Please design the first intermediate shaft of a servo gearbox, 500 a year. It turns at 1320 rpm in grease and passes 1 N m at stall.

Take z = 0 at the top of its lower bearing. Both bearings are 4 x 13 x 5 mm; the upper one starts at z 17.3, and the shaft may float 0.2 mm endways.

Power comes in through a wheel with a 4.1 mm bore, which fills z 0 to 3.6 and is pressed on the shaft, then laser-welded to it all round at the lower face, before hardening. It goes out to a 54-tooth wheel, module 0.5, 20°, profile shift -0.42, whose axis is 16 mm away and whose face lies at z 4.1 to 8.6. The step must be 5.4:1. From z 9.1 to 16.6 the teeth of another wheel pass 3.29 mm from this shaft's axis.

A step of 5.4 to 54 teeth means a pinion of 10, and so few teeth need a profile shift of +0.42, which also keeps the 16 mm centres. The pinion is cut on the shaft itself, from z 3.6 to 8.8, Ø6.42 over the tips. It ends just below the passing wheel, which it would nearly touch.

The part is turned and hobbed from 16MnCr5, case-hardened with its wheel on, and the journals are ground last.

The wheel's seat is Ø4.12, a 0.02 mm press. At stall it sees 16 x 1000 / (π x 4.12³) = 73 MPa in torsion. The tooth force of 1000 / 2.5 / cos 20° = 426 N also bends it: the lower bearing takes 257 N, 6.1 mm from the pinion's lower end, which makes 32 x 257 x 6.1 / (π x 4.12³) = 228 MPa. Together that is √(228² + 3 x 73²) = 261 MPa. The upper neck, Ø4.1, carries the other 169 N at 11 mm and sees 275 MPa in bending. Both stay under half the core's yield of about 600 MPa. Seat and upper neck both lie under the tooth roots at Ø4.17, so the hob runs out freely. Higher up the neck widens to Ø5.4 as a shoulder for the upper bearing, still 0.59 mm clear of the passing teeth.

CAD program (build123d, mm):

```python
"""First shaft. Here z = 0 is the gearbox's joint face; the top of the lower bearing, the brief's z = 0, is at z = -3."""

from collections import namedtuple
from math import acos, cos, degrees, pi, radians, sin, tan
from build123d import *

lead_in = 0.3
ceiling = 14.3
tray_z = -3
Gear = namedtuple("Gear", "module teeth shift z0 z1")
pressure_angle = 20
pinion_thinning, wheel_thinning = 0.02, 0.03  # off each tooth, for backlash
first_wheel = Gear(0.4, 60, -0.4, -2.4, 0.6)
first_pinion = Gear(0.5, 10, 0.42, first_wheel.z1, 5.8)
WheelFit = namedtuple("WheelFit", "bore hub_d hub_h", defaults=[0, 0])
first_fit = WheelFit(4.1, 6.5, 0.6)
press, bore_chamfer = 0.02, 0.4
Bearing = namedtuple("Bearing", "bore outside width")
bearing_624 = Bearing(4, 13, 5)
end_float = 0.2
small_ring_press = 0.004
small_ring_play = 0.004
relief_w, relief_ramp, relief_depth, root_r = 1.2, 0.4, 0.1, 0.4  # undercuts after DIN 509 E
first_collar_d, first_collar_z, first_collar_ramp = 5.4, 11.5, 1.4


def polar(r, angle, centre=(0, 0)):
    return centre[0] + r * cos(radians(angle)), centre[1] + r * sin(radians(angle))


def tip_d(gear):
    return gear.module * (gear.teeth + 2 + 2 * gear.shift)


def root_d(gear):
    return gear.module * (gear.teeth - 2.5 + 2 * gear.shift)


def thinning(gear):
    return pinion_thinning if gear.shift > 0 else wheel_thinning


def half_tooth(gear, d):
    """Half the angle that a tooth spans at diameter d, in degrees."""
    alpha = radians(pressure_angle)
    at_pitch = (pi / 2 + 2 * gear.shift * tan(alpha) - thinning(gear) / gear.module) / gear.teeth
    roll = acos(min(1, gear.module * gear.teeth * cos(alpha) / d))
    return degrees(at_pitch + tan(alpha) - alpha - tan(roll) + roll)


def rounded(points):
    """A face from its corners (x, y, radius), counter-clockwise."""
    with BuildSketch() as s:
        Polygon(*(p[:2] for p in points), align=None)
        for x, y, r in points:
            if r:
                fillet(s.vertices().sort_by_distance((x, y, 0))[0], r)
    return s.sketch


def turned(points):
    """A half section from (diameter, z) points, to be revolved about Z; a third number rounds that corner."""
    section = rounded([(d / 2, z, sum(r)) for d, z, *r in points])
    with BuildSketch(Plane.XZ) as s:
        add(section)
    return s.sketch


def gear_outline(gear, beyond=0):
    """Involute teeth, the first one on +x; beyond carries them on past their tips."""
    tip, root = tip_d(gear) + beyond, root_d(gear)
    base = gear.module * gear.teeth * cos(radians(pressure_angle))
    foot, pitch = max(base, root), 360 / gear.teeth
    flank = [foot + (tip - foot) * (k / 4) ** 1.5 for k in range(5)]
    on_flank = lambda d, side: polar(d / 2, side * half_tooth(gear, d))
    with BuildLine() as tooth:
        for side in (-1, 1):
            Spline(*(on_flank(d, side) for d in flank))
            if foot > root:
                Line(on_flank(root, side), on_flank(foot, side))
        ThreePointArc(on_flank(tip, -1), on_flank(tip, 0), on_flank(tip, 1))
        ThreePointArc(on_flank(root, 1), polar(root / 2, pitch / 2), polar(root / 2, pitch - half_tooth(gear, root)))
    edges = tooth.edges()
    with BuildSketch() as s:
        make_face([edge.rotate(Axis.Z, k * pitch) for k in range(gear.teeth) for edge in edges])
    return s.sketch


def journal(d, end, shoulder, r=root_r, relief=(relief_depth, relief_ramp)):
    """(diameter, z) points of a ground journal from its chamfered end to the rounded undercut at its shoulder."""
    depth, ramp = relief
    way, neck = (1 if shoulder > end else -1), d - 2 * depth
    return [(d - 2 * lead_in, end), (d, end + way * lead_in), (d, shoulder - way * relief_w),
            (neck, shoulder - way * (relief_w - ramp)), (neck, shoulder, r)]


def step(d, z0, z1):
    return [(d, z0), (d, z1)]


def wheel_seat(fit, face, shoulder):
    """From the root of the weld, inside the wheel's face, to the pinion."""
    return [(fit.bore + press, face + (bore_chamfer if shoulder > face else -bore_chamfer)), (fit.bore + press, shoulder, root_r)]


first_shaft_profile = [
    *journal(bearing_624.bore + small_ring_press, tray_z - bearing_624.width + 0.1, tray_z, 0), *wheel_seat(first_fit, tray_z, first_pinion.z0),
    *step(tip_d(first_pinion), first_pinion.z0, first_pinion.z1), (first_fit.bore, first_pinion.z1, root_r),
    (first_fit.bore, first_collar_z - first_collar_ramp), *step(first_collar_d, first_collar_z, ceiling - end_float),
    *journal(bearing_624.bore - small_ring_play, ceiling + bearing_624.width - 0.1, ceiling - end_float)[::-1]]


def blank(profile):
    return turned([(0, profile[0][1]), *profile, (0, profile[-1][1])])


def tooth_gaps(gear):
    """What the hob takes away."""
    outline = gear_outline(gear, 0.1 * gear.module)
    with BuildSketch() as s:
        Circle(tip_d(gear))
        add(outline, mode=Mode.SUBTRACT)
    return s.sketch


def hobbed(gear):
    """The length that the hob cuts: the teeth and the rounds at their ends."""
    return gear.z0 - root_r, gear.z1 + root_r


profile = first_shaft_profile
pinion = first_pinion

z0, z1 = hobbed(pinion)
with BuildPart() as p:
    revolve(blank(profile), Axis.Z)
    with BuildSketch(Plane.XY.offset(z0)):
        add(tooth_gaps(pinion))
    extrude(amount=z1 - z0, mode=Mode.SUBTRACT)

result = p.part
```
